A drone camera's pan motor turns an arm from which the roll and tilt axes hang: 0.3 kg, or 6 N at full thrust, centred near the pan axis. From that axis and the top of the post below, in mm with y aft and z up: the motor, Ø35 × 13, has its turning face down at z 5, with four M2 threads on a Ø12 circle, a Ø8 bush and three looms of 1.1 coming out of its shaft; the fixed base above, at z 18, has a Ø3.6 stop peg that reaches down 2.5 at y 19.7, and pan must be free for 150° each way; the post is 18 wide, spans y 52 to 60, takes two M2 screws at (±5.8, 56), and receives the looms. Outdoor use; 400 a year.

The motor sits deep in a cup, which keeps the gimbal short and shields the windings. I mill the arm from 6061-T6: outline and wire way from below, cup from above.

The cup is Ø42 outside and Ø36.5 inside, so it turns round the motor's fixed half with 0.75 mm to spare. Its floor is cut back to 2 mm round the screws, so their heads sink in. From there a groove 5 mm wide and 3 mm deep leads the looms to the post, under a screwed cover.

The cup opens upward, and without a drain, rain that blows in under the base could stand up to 10 mm deep round the motor. So a Ø3 hole runs through the cup's wall on each side, at y 0 and z 6.2. Its lower edge lies 0.3 mm below the floor, so that no sill holds the water back. I drill both from outside, after the milling.

On the cup's front rim stands a lug 13 mm wide and 2.5 mm high. It meets the base's peg at 180° - asin(8.3 / 19.7) = 155°, just past the working range.

The limb is 18 mm wide, like the post, and 12 mm thick. A pocket leaves 2 mm on top and saves weight. The post's screws are sunk 8 mm from above and clamp on 4 mm of metal.

The part in FreeCAD (millimetres):

```python
"""Pan arm."""

import math
import FreeCAD as App
import Part
from FreeCAD import Vector

PITCH, RUN_OUT, POINT = {2: 0.4, 2.5: 0.45, 3: 0.5}, 1.2, 140  # threads; drilled past a blind thread; drill point
FREE = {2: 2.3, 2.5: 2.8, 3: 3.4}  # clearance holes
GM_D = 35
GM_H = 13
GM_ROTOR_R = 6
GM_SEAT = 2
PILOT_D = 8
YOKE_BACK = 39
LINK_W = 18
LINK_WAY = 5
LINK_BOLT_X = 5.8
POST_T = 8
POST_Y = YOKE_BACK + GM_H
PAN_ARM_T = 12
PAN_CUP_D = 42
PAN_CUP_H = 15
PAN_CUP_FLOOR = 5
LUG_H = 2.5
PAN_LUG_W = 13
PAN_COVER_BOLTS = [(0, -14), (LINK_BOLT_X, 30), (-LINK_BOLT_X, 30)]
UP = Vector(0, 0, 1)
DOWN = Vector(0, 0, -1)


def polar(r, angles):
    return [(r * math.cos(math.radians(a)), r * math.sin(math.radians(a))) for a in angles]


def square(r):
    """Four bolts on a circle, on the diagonals."""
    return polar(r, (45, 135, 225, 315))


def level(points, z):
    return [Vector(x, y, z) for x, y in points]


def spun(profile):
    face = Part.Face(Part.makePolygon([Vector(r, 0, z) for r, z in profile + profile[:1]]))
    return face.revolve(Vector(0, 0, 0), UP, 360)


def slab(x0, x1, y0, y1, z0, z1, r):
    """A block from z0 to z1, with round upright corners."""
    block = Part.makeBox(x1 - x0, y1 - y0, z1 - z0, Vector(x0, y0, z0))
    upright = [e for e in block.Edges if e.BoundBox.ZLength > z1 - z0 - 1e-3
               and e.BoundBox.XLength < 1e-3 and e.BoundBox.YLength < 1e-3]
    return block.makeFillet(r, upright)


def drill_tip(d):
    return d / 2 / math.tan(math.radians(POINT / 2))


def holes(shape, points, along, d, depth):
    for p in points:
        shape = shape.cut(Part.makeCylinder(d / 2, depth, p, along))
    return shape


def tapped(shape, points, m, depth):
    """Blind threads, with the tap drill's run-out and point."""
    core, end = m - PITCH[m], depth + RUN_OUT
    tool = spun([(0, 0), (m / 2, 0), (m / 2, depth), (core / 2, depth), (core / 2, end), (0, end + drill_tip(core))])
    for p in points:
        shape = shape.cut(tool.translated(p))
    return shape


def keyhole(d, width, length, r):
    """A round end with a straight limb along +y, blended."""
    x = width / 2 + r
    y = math.sqrt((d / 2 + r) ** 2 - x ** 2)
    a = math.degrees(math.atan2(y, x))
    corners = [Vector(width / 2, y, 0), Vector(width / 2, length, 0),
               Vector(-width / 2, length, 0), Vector(-width / 2, y, 0)]
    return Part.Face(Part.Wire([
        Part.makeCircle(d / 2, Vector(0, 0, 0), UP, 180 - a, 360 + a),
        Part.makeCircle(r, Vector(x, y, 0), UP, 180, 180 + a),
        Part.makeLine(corners[0], corners[1]),
        Part.makeLine(corners[1], corners[2]),
        Part.makeLine(corners[2], corners[3]),
        Part.makeCircle(r, Vector(-x, y, 0), UP, 360 - a, 360),
    ]))


def wire_way(width, end):
    """A straight way from the origin along +y, with a round end."""
    r = width / 2
    a, b = Vector(r, 0, 0), Vector(r, end - r, 0)
    c, d = Vector(-r, end - r, 0), Vector(-r, 0, 0)
    return Part.Face(Part.Wire([
        Part.makeLine(a, b),
        Part.Arc(b, Vector(0, end, 0), c).toShape(),
        Part.makeLine(c, d),
        Part.makeLine(d, a),
    ]))


ROTOR_BOLTS = square(GM_ROTOR_R)
POST_BOLTS = [(s * LINK_BOLT_X, POST_Y + POST_T / 2) for s in (1, -1)]
PAN_BOLT_FLOOR, PAN_POCKET = 4, (34, 50)
DRAIN_D, DRAIN_Z = 3, 6.2  # the lower edge lies 0.3 below the cup's floor, to leave no sill

arm = keyhole(PAN_CUP_D, LINK_W, POST_Y + POST_T, 5.5).extrude(Vector(0, 0, PAN_ARM_T))
arm = arm.fuse(Part.makeCylinder(PAN_CUP_D / 2, PAN_CUP_H - PAN_ARM_T, Vector(0, 0, PAN_ARM_T)))

# stop lug
lug = Part.makeCylinder(PAN_CUP_D / 2, LUG_H, Vector(0, 0, PAN_CUP_H))
lug = lug.common(Part.makeBox(PAN_LUG_W, PAN_CUP_D, LUG_H, Vector(-PAN_LUG_W / 2, -PAN_CUP_D, PAN_CUP_H)))
arm = arm.fuse(lug).removeSplitter()
arm = holes(arm, [Vector(0, 0, PAN_CUP_FLOOR)], UP, GM_D + 1.5, PAN_CUP_H + LUG_H)

# room for the screw heads, and the wire way
room = Part.makeCylinder(GM_ROTOR_R + 3, PAN_CUP_FLOOR - GM_SEAT)
way = wire_way(LINK_WAY, POST_Y + POST_T - 1.5).extrude(Vector(0, 0, PAN_CUP_FLOOR - GM_SEAT))
arm = arm.cut(room.fuse(way).removeSplitter())
arm = arm.cut(slab(-LINK_W / 2 + 2, LINK_W / 2 - 2, *PAN_POCKET, 0, PAN_ARM_T - 2, r=2.7))

arm = holes(arm, [Vector(0, 0, 0)], UP, PILOT_D, PAN_CUP_FLOOR)
arm = holes(arm, level(ROTOR_BOLTS, 0), UP, FREE[2], PAN_CUP_FLOOR)
arm = holes(arm, level(PAN_COVER_BOLTS[:1], 0), UP, 2, PAN_CUP_FLOOR)
arm = tapped(arm, level(PAN_COVER_BOLTS[1:], 0), 2, 4.6)
arm = holes(arm, level(POST_BOLTS, 0), UP, FREE[2], PAN_ARM_T)
arm = holes(arm, level(POST_BOLTS, PAN_ARM_T), DOWN, 4.4, PAN_ARM_T - PAN_BOLT_FLOOR)
for s in (1, -1):  # drains through the cup's wall
    arm = holes(arm, [Vector(s * GM_D / 2, 0, DRAIN_Z)], Vector(s, 0, 0), DRAIN_D, PAN_CUP_D - GM_D)

result = arm
Part.show(result)
```
